At a rear corner of a plug-in card, an M2.5 screw clamps the circuit board to the housing floor, and a spacer must hold the two apart. Taking the housing's underside as zero, the spacer stands on an insulating sheet at 2.6 mm and carries the board's underside at 7.4 mm. The screw's axis is 5.55 mm from the board's edge, and a card guide covers the outer 2.5 mm of that edge. Clamping force is about 600 N. The air is dry, at up to 40 °C. Yearly need: 400.

Height is set by the two faces: 7.4 − 2.6 = 4.8 mm. The guide comes within 3.05 mm of the screw's axis, so an outside diameter of 4.5 mm leaves 0.8 mm free. The 2.7 mm bore slips over the M2.5 screw with 0.1 mm all round.

The ring between them has an area of 10.2 mm², so 600 N presses it with 59 MPa. Brass bears that easily and keeps its length, where a plastic tube would creep and let the screw go slack.

C360 is free-cutting, and the part is a plain ring: turn, drill and part off from bar, with no second set-up. Nickel plating keeps it from tarnishing.

CAD program (build123d, mm):

```python
"""Long spacer. z = 0 is its lower face, 2.6 mm above the housing's underside."""

from build123d import *

BOARD_T = 1.6
BOARD_TOP = 9  # housing's underside to the board's upper (component) side
BOARD_Z = BOARD_TOP - BOARD_T
WALL = 2
LINER_T = 0.6
SPACER_BORE = 2.7
LONG_SPACER = (4.5, BOARD_Z - WALL - LINER_T)
UP = (Align.CENTER, Align.CENTER, Align.MIN)


def ring(d, length, bore):
    with BuildPart() as piece:
        Cylinder(d / 2, length, align=UP)
        Hole(bore / 2)
    return piece.part


result = ring(*LONG_SPACER, SPACER_BORE)
```
